An upright round rack carries a gas manifold in front of it, and this part joins the two.

Datum: rack axis, at this part's underside; sizes in mm. The rack is 17.96 across and ends at height 14. It has a dimple on its left, 6.2 wide and 1.5 deep, at height 6.5, for an M6 × 8 set screw. The manifold's flat rear face is 51 in front of the axis, 114 wide, from height −1 to 14. It has M4 threads 9 deep at 28 left and right, height 6.5.

The manifold weighs 6 N and may be pushed down with 30 N, both 97 in front of the axis. A handwheel turns 19.4 to the left, from 32 in front to 6 behind. At the bottom of the stroke a screw in the part below ends 4.5 below the datum. The air holds solvent vapour. Yearly quantity: 1,000.

The arm is a short, stiff bracket, milled from aluminium plate. It is 15 mm thick, so the rack's end lies 1 mm below its top. The reamed bore is 18 mm, and a set screw from the left locks it in the dimple for height and direction.

The body is 34 mm wide, so it clears the handwheel by 2.4 mm. The moment at the rack is 36 × 97 = 3,500 N mm. Even if only one 8 mm wall beside the bore carried it, the stress would be 3,500 / 300 = 12 MPa.

At the front, ears 76 mm wide and 6 mm thick take two M4 screws through 4.5 mm holes. The manifold pulls on them with 36 × 46 / 6.5 = 255 N, or about 130 N each. The ears then see some 16 MPa at the body's side. Fillets of 5.5 mm stiffen that corner and still clear the screw heads.

The part in OpenSCAD (millimetres):

```openscad
// Arm.

$fn = 96;

CLEAR_4 = 4.5;
BAY_Y = -124;
COLUMN_Y = -27;
RACK_D = 18;
BODY = [114, 92, 15];
ARM_W = 34;
ARM_T = 15;
EAR_W = 76;
EAR_T = 6;
ARM_SCREW_Z = 6.5;
ARM_REACH = COLUMN_Y - BAY_Y - BODY[1] / 2;
ARM_SCREWS = [-28, 28];
EAR_R = 1;
FILLET_R = 5.5;
eps = 0.01;

module arm_plan() {
    // Fillets the inner corners between arm and ears
    offset(r = -FILLET_R) offset(delta = FILLET_R) {
        circle(d = ARM_W);
        translate([-ARM_W / 2, -ARM_REACH])
            square([ARM_W, ARM_REACH]);
        translate([0, EAR_T / 2 - ARM_REACH])
            offset(r = EAR_R)
                square([EAR_W - 2 * EAR_R, EAR_T - 2 * EAR_R], center = true);
    }
}

module arm() {
    difference() {
        linear_extrude(ARM_T) arm_plan();

        translate([0, 0, -eps])
            cylinder(d = RACK_D, h = ARM_T + 2 * eps);

        // Cross hole, from the bore out through the left side
        translate([0, 0, ARM_SCREW_Z])
            rotate([0, -90, 0])
                cylinder(r = 3, h = ARM_W);

        // Screw holes through the ears
        for (x = ARM_SCREWS)
            translate([x, -ARM_REACH - eps, ARM_SCREW_Z])
                rotate([-90, 0, 0])
                    cylinder(d = CLEAR_4, h = EAR_T + 1);
    }
}

arm();
```
